- Closes a prosthetic hand and gives its pinch, by turning the cable pulley against a fixed anchor.
- Room: round the pulley's axis, 28.5 mm inside and 39 mm outside; 17.2 mm long, between the seat on the pulley and the cover. From 16.8 mm off the axis toward the wrist, the cover bends inward, by up to 1.5 mm at the edge of this room.
- Moving end: hooks on a 3.96 mm crank pin, 11 mm from the axis, beside the seat.
- Fixed end: hooks on a rounded nose of 5.4 mm radius, centred 9.6 mm from the axis, in a 3.4 mm plate near the cover.
- Angles, seen from the cover and anticlockwise from the palm side: opening turns the crank pin clockwise, from 221.5° to 137° (163° as drawn). The nose's centre stands at 120° on the middle setting, and 26° to either side on the others.
- Wind: 32, 58 or 84° with the hand closed, by setting; opening adds 84.5°. About 18° are lost in seating and play.
- Torque: at least 1.0 N·m closed on the strongest setting; at most 2.5 N·m open.
- Several hundred strokes a day for years, greased once. 500 a year.

The strongest setting leaves 84 - 18 = 66° of real wind, so 1.0 N·m asks at least 15.2 N·mm a degree. Round wire that stiff would be 3.2 mm thick, and the 10.8 turns would be twice as long as the room.

Flat wire on edge solves it: 3.6 mm deep for stiffness, 1.3 mm high for length. At 1.4 mm pitch the coils take 16.5 mm. The last coil clears the cover's bend by 0.6 mm as drawn, and by 0.2 mm at its widest, closed on the weakest setting. The mean diameter of 33.6 mm leaves room inside to tighten. The rate is about 15.6 N·mm a degree.

At 2.5 N·m the bending stress is 2500 × 6 / (1.3 × 3.6²) = 890 MPa, and 8 % more on the inside of the curve. So the wire is coiled soft, then hardened and tempered to 50 HRC, about 1750 MPa, and phosphated.

Each end turns inward round a 7.2 mm knee, twice the wire's depth. The shape shown is wound; the spring is coiled 116.5° further open.

The model, in CadQuery:

```python
"""Main spring. Hardened and tempered to 50 HRC, 1750 MPa, after coiling; on the strongest setting it works between 410 and 950 MPa.

Z = 0 is the middle of the first coil's wire, 0.8 mm from the seat on the pulley, and Z runs toward the cover.
The first coil starts on the X axis, which in the hand points to COIL_START.
"""

import math
import cadquery as cq

RUN = 0.04  # a journal under its reamed bore
CRANK_R = 11
CRANK_ANGLE = 163
PIN_D = 4
WIRE_DEPTH = 3.6
WIRE_WIDTH = 1.3
WIRE_EDGE = 0.1
COIL_R, COIL_PITCH, COIL_TURNS, KNEE_R, HOOK = 16.8, 1.4, 11, 7.2, 7.2
LOCK_ANGLE = 210
ANCHOR_ANGLE = LOCK_ANGLE - 90
KNEE_X, KNEE_INSIDE = COIL_R - KNEE_R, KNEE_R - WIRE_DEPTH / 2
HOOK_LEAD = math.degrees(math.acos((CRANK_R ** 2 + KNEE_X ** 2 - (KNEE_INSIDE - (PIN_D - RUN) / 2) ** 2) / (2 * CRANK_R * KNEE_X)))  # the crank pin lies in the hook's knee
COIL_START = CRANK_ANGLE + HOOK_LEAD
COIL_ANGLE = 360 * COIL_TURNS + ANCHOR_ANGLE - COIL_START


def spring_path():
    """From the tip of the crank pin's hook, through the coils, to the tip of the anchor's."""
    coil = cq.Wire.makeHelix(COIL_PITCH, COIL_PITCH * COIL_ANGLE / 360, COIL_R).Edges()[0]
    ends = []
    for point, along in (
        (coil.startPoint(), coil.tangentAt(0) * -1),
        (coil.endPoint(), coil.tangentAt(1)),
    ):
        inward = cq.Vector(-point.x, -point.y, 0).normalized()
        bend = point + (along + inward) * KNEE_R
        knee = cq.Edge.makeTangentArc(point, along, bend)
        ends.append([knee, cq.Edge.makeLine(bend, bend + inward * HOOK)])
    return [*ends[0][::-1], coil, *ends[1]]


edges = spring_path()
path = cq.Workplane(obj=cq.Wire.assembleEdges(edges))

# the wire's section lies level at the tip of the anchor's hook
tip = edges[-1].endPoint()
along = (edges[-1].startPoint() - tip).normalized()
section = cq.Sketch().rect(WIRE_DEPTH, WIRE_WIDTH).vertices().fillet(WIRE_EDGE)

result = (
    cq.Workplane(cq.Plane(origin=tip, xDir=along.cross(cq.Vector(0, 0, 1)), normal=along))
    .placeSketch(section)
    .sweep(path, isFrenet=True)
)
```
